Rain must stay out of the punctures that a clamp's teeth make in two insulated cables, 7 to 15.5 mm thick, centred 16 mm each side of the bolt; this soft part covers one jaw's mouth, outdoors, 200,000 a year. From the bolt's axis at the mouth, two blades 2.5 thick and 40.8 long stand at ±10.75 along the cables, with teeth up to 4 mm proud, in trenches 1.4 wider all round and 8.3 deep that narrow by 5°; the jaw has a recess 3.2 deep under each cable and guide cheeks 15 × 13.8 in the middle. The mouths end 8.8 mm apart on the thinnest cable and 16.4 on the thickest, the facing seal has flaps 4.5 high between the channels, 13.6 to 15 out along the cables, and ramps 3 wide and up to 12 high, which enter rooms in this jaw 3.4 wide, centred 5.2 to one side of the bolt along the cables, 8.2 to 14 out toward each cable and 19 to 27 on the branch's side, and a thin branch must be kept in its channel and brought over the teeth.

Over each tooth group I put a tower with a saddle of 6 mm radius, whose raised frame stands 4.5 mm from the mouth. The teeth stay buried until a cable squashes it. Beside the frame, 4.2 mm of tower and a 2 mm tab in the recess make 6.2 mm of rubber, pressed into 4.1 on the thinnest cable and 3.65 on the thickest: 34 to 41%. Behind the frame stands the rib round the blade, held in its trench below the recess's floor. There 4.5 + 3.2 = 7.7 mm is pressed into the same room: 47 to 53%, or a little less as the rib settles by up to 0.3 mm.

Behind the mat a hollow rib surrounds each blade. It has the trench's 5° taper, so it enters freely and wedges at the end, with 1.7 mm of wall in a 1.4 mm gap at the mouth.

Ramps beside the channels push a thin cable toward its saddle, and two fingers 10.5 mm long close the branch's outer side. Between the channels, pads cover the blades, and thin tongues slide in behind the facing flaps once the mouths are less than 8.6 + 4.5 = 13.1 mm apart. On the thickest cables, at 16.4, they stay 3.3 mm short, and only the frames keep the rain from the punctures. It is one TPE moulding; steel blades in the tool form the tooth windows.

The model, in CadQuery:

```python
"""Upper seal."""

import math

import cadquery as cq

DRAFT = 0.7
LENGTH = 31  # along the cables
CHANNEL = 16  # bolt to cable: HD 626, 7 to 15.5 over the insulation
ROW = 10.75  # bolt to blade
GAP = 14.5  # between the mouths, as delivered
MAIN_END, BRANCH_END = 25, 30.5  # only the upper body is longer on the branch's side
GUIDE_PLAY = 0.4
CHEEK_W = 13.8
TRENCH_GAP = 1.4
TRENCH_TAPER = 5
LEAD_IN = 0.5
RAMP_ROOMS = [(-14, -8.2), (8.2, 14), (19, 27)]  # for the other jaw's ramps
BLADE_T = 2.5
STEM = 8.8
BLADE_L = 2 * CHANNEL + STEM
BLADE_BELLY = [(9.5, 0), (4.5, -1.8)]
TOWER_W, TOWER_BASE, TOWER_TIP, TOWER_H = 8.5, 15.6, 10.6, 6
SADDLE_R, SADDLE_Z, SOFT_R, BEAD_W, BEAD_H = 6, 4.2, 0.7, 5, 0.3
TAB_R, TAB_DEPTH = 6.4, 2
MAT_T, MAT_HALF, MAT_END, MAT_HOLE = 1, 13.8, 22.5, 19.4
RIB_H, SQUEEZE = 8, 0.15  # on each face of a rib's wall: 18 to 30% in all
PAD_W, PAD_BASE, PAD_TIP, PAD_H, HORN_H, HORN_W, HORN_SAG = 6.5, 15, 9, 6.2, 7.4, 1.6, 1.2
FLAP_T = 1.4
TONGUE_T = 1.2
TONGUE_W = 8.4
TONGUE_H = 8.6
FINGER_X, FINGER_BASE, FINGER_TIP, FINGER_L = 29.5, 5, 3.2, 10.5
RAMP_Y, RAMP_W, RAMP_FOOT, INNER_RAMP, OUTER_RAMP, RAMP_LAND = 5.2, 3, (3.4, 4.8), (7, 10.5), (9.3, 12), 0.6


def mirrored(half):
    return [(-x, *rest) for x, *rest in half] + half[::-1]


def across(length):
    """The plane across the cables from which an extrusion of this length ends up centred."""
    return cq.Workplane("XZ", origin=(0, length / 2, 0))


def pair(part, x=0, y=0):
    """The part at (-x, -y) and at (x, y)."""
    return part.translate((-x, -y, 0)).union(part.translate((x, y, 0)))


def grooves(length, radius, depth):
    """The two cable recesses of a jaw's mouth."""
    half = math.sqrt(radius**2 - (radius - depth) ** 2)
    lens = across(length).moveTo(-half, 0).threePointArc((0, depth), (half, 0)).close().extrude(length)
    return pair(lens, x=CHANNEL)


def round_blades(wall, height):
    """A wedge round each blade: a body's trench, or the seal's rib, which enters freely and then plugs it."""
    length, width = BLADE_L + 2 * wall, BLADE_T + 2 * wall
    outline = cq.Sketch().rect(length, width).vertices().fillet(wall)
    block = cq.Workplane("XY").placeSketch(outline).extrude(height, taper=TRENCH_TAPER)
    # the ends slope, to leave a wall under the body's shoulders
    top = BLADE_L / 2 - 1
    slopes = across(2 * width).polyline(mirrored([(top + height, 0), (top, height)])).close().extrude(2 * width)
    return pair(block.intersect(slopes), y=ROW)


def wedge(base, tip, height, x=0):
    corners = [(x - base / 2, 0), (x - tip / 2, -height), (x + tip / 2, -height), (x + base / 2, 0)]
    return across(LENGTH).polyline(corners).close().extrude(LENGTH)


def saddle(radius):
    """The room of a cable over a tower."""
    return across(LENGTH).center(0, -SADDLE_Z - SADDLE_R).circle(radius).extrude(LENGTH)


def posts(bar, width, inset=0):
    """A soft block over each blade, drafted and rounded, from a bar along the cables."""
    shrink = 2 * GAP * math.tan(math.radians(DRAFT))
    drafted = (
        cq.Workplane("XY")
        .rect(4 * MAIN_END, width)
        .workplane(offset=-GAP)
        .rect(4 * MAIN_END - shrink, width - shrink)
        .loft()
    )
    post = (
        bar.intersect(drafted)
        .edges()
        .filter(lambda e: abs(e.Center().y) > width / 4 and e.Center().z < -0.1)
        .fillet(min(SOFT_R, width / 3))
    )
    return pair(post, y=ROW + (TOWER_W - width) / 2 - inset)


def slits():
    """A seal's pockets for the blades, which run on as windows for the teeth, as moulded: they stretch over the blades."""
    width, top = BLADE_T - 2 * SQUEEZE, TOWER_H + BEAD_H / 2
    outer, inner = BLADE_L / 2 - SQUEEZE, CHANNEL - STEM / 2 + SQUEEZE
    half = [(outer, RIB_H), (outer, -top), (inner, -top), (inner, -LEAD_IN), (inner - LEAD_IN, 0), *BLADE_BELLY]
    slit = across(width).polyline(mirrored(half)).close().extrude(width)
    flare = (  # leads the blade in
        cq.Workplane("XY", origin=(0, 0, RIB_H - 1.5))
        .rect(2 * outer, width)
        .workplane(offset=1.5)
        .rect(2 * outer + 0.7, width + 0.7)
        .loft()
    )
    return pair(slit.union(flare), y=ROW)


def ramp(middle, side, reach, height):
    corners = [(RAMP_FOOT[0] - 1, 0), RAMP_FOOT, (reach, height), (reach + RAMP_LAND, height), (reach + RAMP_LAND + 0.2, 0)]
    return across(LENGTH).polyline([(middle + side * x, -z) for x, z in corners]).close().extrude(LENGTH)


def ramps():
    """Beside the towers they steer a thin cable into its saddle as the jaws close."""
    # the tips lean away from the other jaw's towers
    near, far = RAMP_Y - RAMP_W / 2, RAMP_Y + RAMP_W / 2
    lean = (
        cq.Workplane("YZ", origin=(-BRANCH_END, 0, 0))
        .polyline([(near, 0), (near + 0.3, -GAP), (far - 1, -GAP), (far - 0.05, -RAMP_FOOT[1]), (far, 0)])
        .close()
        .extrude(2 * BRANCH_END)
    )
    return (
        ramp(-CHANNEL, 1, *INNER_RAMP)
        .union(ramp(CHANNEL, -1, *INNER_RAMP))
        .union(ramp(CHANNEL, 1, *OUTER_RAMP))
        .intersect(lean)
    )


def seal(extras, branch_end):
    """A mat with four saddle towers round the teeth; behind it, tabs in the recesses and a rib round each blade."""
    tower = (
        wedge(TOWER_BASE, TOWER_TIP, TOWER_H)
        .cut(saddle(SADDLE_R))
        .edges("|Y")
        .edges("<Z")
        .fillet(SOFT_R + 0.05)
    )
    # a raised frame round each window
    bead_top = TOWER_H + BEAD_H / 2
    bead = (
        across(BEAD_W)
        .center(0, -bead_top / 2)
        .rect(TOWER_TIP - 0.6, bead_top)
        .extrude(BEAD_W)
        .cut(saddle(SADDLE_R - BEAD_H))
    )

    mat = (
        cq.Workplane("XY")
        .center((branch_end - MAT_END) / 2, 0)
        .rect(branch_end + MAT_END, 2 * MAT_HALF)
        .extrude(-MAT_T)
        .edges("|Z")
        .fillet(1)
    )
    mat = mat.cut(cq.Workplane("XY").rect(MAT_HOLE, CHEEK_W + 1).extrude(-MAT_T).edges("|Z").fillet(1))
    for x0, x1 in RAMP_ROOMS:
        room = cq.Workplane("XY").center((x0 + x1) / 2, -RAMP_Y).rect(x1 - x0, RAMP_W + GUIDE_PLAY).extrude(-MAT_T)
        mat = mat.cut(room)

    # over each blade's belly
    belly_w = 2 * (MAT_HALF - ROW)
    half = [BLADE_BELLY[0]] + [(x, z - MAT_T) for x, z in BLADE_BELLY]
    belly = across(belly_w).polyline(mirrored(half)).close().extrude(belly_w)

    return (
        mat.union(pair(belly, y=ROW))
        .union(pair(posts(tower, TOWER_W), x=CHANNEL))
        .union(pair(pair(bead, x=CHANNEL), y=ROW))
        .union(extras)
        .union(ramps())
        .union(grooves(2 * ROW + TOWER_W - 0.4, TAB_R, TAB_DEPTH))
        .union(round_blades(TRENCH_GAP + SQUEEZE, RIB_H))
        .cut(slits())
    )


x = PAD_TIP / 2
pad = (  # covers the blade between the channels
    across(LENGTH)
    .moveTo(x - HORN_W, -HORN_H)
    .lineTo(x, -HORN_H)
    .lineTo(x, -PAD_H)
    .lineTo(PAD_BASE / 2, 0)
    .lineTo(-PAD_BASE / 2, 0)
    .lineTo(-x, -PAD_H)
    .lineTo(-x, -HORN_H)
    .lineTo(HORN_W - x, -HORN_H)
    .threePointArc((0, HORN_SAG - HORN_H), (x - HORN_W, -HORN_H))
    .close()
    .extrude(LENGTH)
)
tongues = posts(wedge(TONGUE_W, TONGUE_W - 0.6, TONGUE_H), TONGUE_T, FLAP_T + 0.2)  # slide in behind the lower seal's flaps, and bend
fingers = posts(wedge(FINGER_BASE, FINGER_TIP, FINGER_L, FINGER_X), PAD_W)  # keep the branch in its channel

result = seal(posts(pad, PAD_W).union(tongues).union(fingers), FINGER_X + 1)
```
